The deck of an outdoor robot's hull comes off for major repairs, and the joint below it must keep out dust and water jets (IP65) from -20 to 60 °C. Design the seal.

With x from the hull's centreline and y along it:

- The end walls are 4.76 mm thick, with their outer faces at y = -520 and y = 556.
- The side walls offer a ledge from x = ±207.3 to ±210.3.
- All these seats lie 2.7 mm below the deck once it sits metal to metal.
- Along the sides, the deck screws stand outside the ledges, in 5.5 mm holes at x = ±213.65.
- Behind the tail wall, from y = 551.2 inward, a rail fills the height up to the deck. Two bulkheads across the hull, at y = -360 and -80, also reach the deck. From x = ±201.3 outward, the ends of all three are cut down to the level of the seats.
- Twelve M6 screws with sealing heads hold the deck to the rail and the bulkheads, inside the ledges.
- The seal must stay in place while the deck is lowered.
- 40 a year.

Metal contact fixes the gap at 2.7 mm, so the seal needs only to be soft and thick enough. Closed-cell EPDM foam 4 mm thick is squeezed by 1.3 mm, about a third, and takes up small steps at the welded corners. An adhesive back holds it on the hull during assembly.

I cut it from sheet as one closed frame, 420.6 by 1,076 mm outside, so there is no joint to leak. The strip is 6 mm wide along the sides and the nose. At the sides only half of that rests on the 3 mm ledge and the rest overhangs inward, which makes the strip easier to handle but adds no sealing width. At the tail it narrows to 4.76 mm, the wall's own thickness, because the rail behind would otherwise pinch it and hold the deck up. The screws along the sides stay outside the frame, so their holes need no seals. The twelve in the rail and the bulkheads are inside it, and rely on their sealing heads.

The part in build123d (millimetres):

```python
"""Deck gasket."""

from build123d import *

PLATE = 12.7
TUB_T = 4.76
GASKET = 4
GASKET_W = 6
RIM_LEDGE = 3
HULL_W = 440
NOSE_Y = -520
TAIL_Y = 556
INSIDE_W = HULL_W - 2 * PLATE


def figure(points):
    """A polygon; a third number rounds that corner."""
    turn = sum(a[0] * b[1] - a[1] * b[0] for a, b in zip(points, [*points[1:], points[0]]))
    with BuildSketch(mode=Mode.PRIVATE) as shape:
        Polygon(*[p[:2] for p in (points if turn > 0 else points[::-1])], align=None)
        for x, y, r in (p for p in points if len(p) > 2):
            fillet(shape.vertices().sort_by_distance((x, y, 0))[0], r)
    return shape.sketch


def oblong(w, h, r, x=0, y=0):
    return [(x + u * w / 2, y + v * h / 2, r)[:3 if r else 2] for u, v in ((-1, -1), (1, -1), (1, 1), (-1, 1))]


def prism(points, z0, z1, plane=Plane.XY, mode=Mode.ADD):
    extrude(plane.offset(z0) * figure(points), z1 - z0, dir=plane.z_dir, mode=mode)


CUT = Mode.SUBTRACT


def foam_frame(outside, inside, t=GASKET):
    with BuildPart() as gasket:
        prism(outside, 0, t)
        prism(inside, 0, t, mode=CUT)
    return gasket.part


inside = NOSE_Y + GASKET_W, TAIL_Y - TUB_T

result = foam_frame(*(oblong(INSIDE_W + 2 * (RIM_LEDGE - less), y1 - y0, 1, 0, (y0 + y1) / 2) for less, (y0, y1) in ((0, (NOSE_Y, TAIL_Y)), (GASKET_W, inside))))
```
